Fuses and a contactor sit behind a window in the upright side skin of a robot that sprays disinfectant; this lid closes the window against splashes and comes off for service. All positions are from the window's middle: the window is 330 × 116 mm with 10 mm corner radii, and the skin has M4 nuts 68 mm above and below, at 55 and 165 mm to each side. Closed-cell foam, 3 mm thick and to be squeezed to 2 mm, lies between lid and skin; round spacers on the screws, 8 mm across and 2 mm high, sit in its holes and set the squeeze. Heads of other screws, 10.5 mm across, stand 190 mm to each side, the skin ends 82 mm below, and a plate overhangs it 83 mm above. We need 100 a year.

A flat lid does the job, as the skin behind it is flat. I cut it by laser from 1.5 mm 5052 aluminium and powder-coat it.

It laps the window by 17 mm all round, which makes it 364 × 150 mm with 10 mm corner radii. That carries the foam 7 mm past the upper and lower rows of screws, so the seal closes round each hole. At the ends the edge stops about 3 mm short of the neighbouring screw heads, so the lid can be lifted off without touching them.

Eight 5 mm holes match the M4 nuts. The screws stand 110 mm apart along the long edges, close enough for thin sheet to press the foam between them. The lid stands 2 mm off the skin on the spacers, the height of the squeezed foam.

The model, in OpenSCAD:

```openscad
// Fuse hatch, drawn in the robot's frame: x points out of the skin, y runs along it and z is up. The window's middle, on the skin's outer face, is at (255, 210, 484).

$fn = 96;

SKIN = 1.5;
SKIRT_X = 255;
FOAM_SQUEEZED = 2;
POST_Y = [20, 400];
HATCH_Y = (POST_Y[0] + POST_Y[1]) / 2;  // middle of the window to fuses and contactor
HATCH_W = 330;
HATCH_Z = 484;
HATCH_H = 116;
HATCH_LAP = 17;
HATCH_SCREW_OUT = 10;

eps = 0.01;

module rounded(width, height, radius) {
    offset(r = radius)
        square([width - 2 * radius, height - 2 * radius], center = true);
}

module hatch_outline(margin = 0) {
    rounded(HATCH_W + 2 * margin, HATCH_H + 2 * margin, 10);
}

module hatch_screws() {
    for (k = [-1.5, -0.5, 0.5, 1.5], s = [-1, 1])
        translate([k * HATCH_W / 3, s * (HATCH_H / 2 + HATCH_SCREW_OUT), 0])
            children();
}

module hatch() {
    difference() {
        linear_extrude(SKIN)
            hatch_outline(HATCH_LAP);
        hatch_screws()
            translate([0, 0, -eps])
                cylinder(d = 5, h = SKIN + 2 * eps);
    }
}

translate([SKIRT_X + FOAM_SQUEEZED, HATCH_Y, HATCH_Z])
    rotate([90, 0, 90])
        hatch();
```
